Design the plate between a swivel castor and the 40 mm square hollow post above it. The castor's top is 60 mm square and 3 mm thick, with four clearance holes for M6 on a 48 mm square; post and castor share one centre line. The castor must be replaceable from below. It carries up to 1,100 N on a wet greenhouse path, and the post is coated inside and out after joining, so liquid must be able to run out of it. The yearly need is 100.

The castor is changed from below, where nobody can hold a nut on top of the plate, so the plate itself carries the threads. At 8 mm of mild steel, an M6 × 10 screw through the castor's 3 mm top finds 7 mm of thread and still ends inside the plate.

The outline is 64 mm square with 6 mm corners, 2 mm more than the castor on each side. The threaded holes lie diagonally outside the post's corners, which leaves room for the weld. A 10 mm hole in the middle vents the post during welding and drains it in the coating bath. The shape is flat, so it is laser cut, tapped and tumbled.

The model, in CadQuery:

```python
"""Castor plate."""

import cadquery as cq

SIDES = (-1, 1)
CASTOR_PLATE, CASTOR_PLATE_T, CASTOR_HOLES = 64, 8, [(u * 24, v * 24) for u in SIDES for v in SIDES]

result = (
    cq.Workplane("XY")
    .rect(CASTOR_PLATE, CASTOR_PLATE)
    .extrude(CASTOR_PLATE_T)
    .edges("|Z")
    .fillet(6)
    .faces(">Z")
    .workplane(origin=(0, 0, CASTOR_PLATE_T))
    .hole(2 * 5)  # vent and drain of the post
    .pushPoints(CASTOR_HOLES)
    .hole(6)
)
```
